Each driven wheel of a small indoor robot moves up and down on a pair of upright rods. This is one of them.

- It stands between two aluminium blocks whose facing sides are 134 mm apart. Each block has a 12 mm seat, 5 mm deep.
- An M6 screw comes through each block on the rod's axis and reaches 13 mm into it.
- Two PTFE-lined bushes of 12 mm bore, with 40 mm clear between them, slide on it by 12 mm each way from the middle.
- The wheel stands 41 mm to one side of the pair and pushes up with 1,280 N at worst, when the whole laden robot lands on it with shock.
- Floors are mopped, and nobody will grease it.
- 6,000 are needed a year.

The bushes decide the surface: a PTFE lining wants a smooth, rust-free shaft. So the rod is stainless 303, which also turns and taps easily, ground from end to end to 11.97 mm. That leaves 0.03 mm of play in a 12 mm bore.

The load is 1,280 N x 41 mm = 52.5 N m on the pair, or 26.2 N m a rod. Even if all of that came on one section it would give 26,200 / 168 = 156 MPa, still below the steel's yield, so 12 mm is enough.

The length is 134 + 2 x 5 = 144 mm, and the seats hold the ends square. Each end is tapped M6, 15 mm deep, for the 13 mm of screw. Both ends are alike, with 0.5 mm chamfers to lead into seats and bushes, so the rod can't be fitted the wrong way up.

The part in CadQuery (millimetres):

```python
"""Guide rod."""

import cadquery as cq

RING_Z = 198
PLATE_TOP = 34
DECK_T = 6
DECK_Z = RING_Z - DECK_T
GUIDE_D = 12
GUIDE_PLAY = 0.03
GUIDE_SEAT = 5
GUIDE_THREAD = 15
BLOCK = (30, 108, 12)
GUIDE_Z = (PLATE_TOP + BLOCK[2] - GUIDE_SEAT, DECK_Z - BLOCK[2] + GUIDE_SEAT)
PITCH = {3: 0.5, 4: 0.7, 5: 0.8, 6: 1}  # coarse threads
EDGE_BREAK = 0.5


def tapped(body, face, d, depth):
    """A blind thread, with the tap drill's hole four pitches beyond it."""
    return body.faces(face).workplane().cboreHole(d - PITCH[d], d, depth, depth + 4 * PITCH[d])


d = GUIDE_D - GUIDE_PLAY
length = GUIDE_Z[1] - GUIDE_Z[0]
depth = GUIDE_THREAD

post = cq.Workplane("XY").circle(d / 2).extrude(length)
post = tapped(post, "<Z", 6, depth)
post = tapped(post, ">Z", 6, depth)

result = post.faces("<Z or >Z").edges().chamfer(EDGE_BREAK)
```
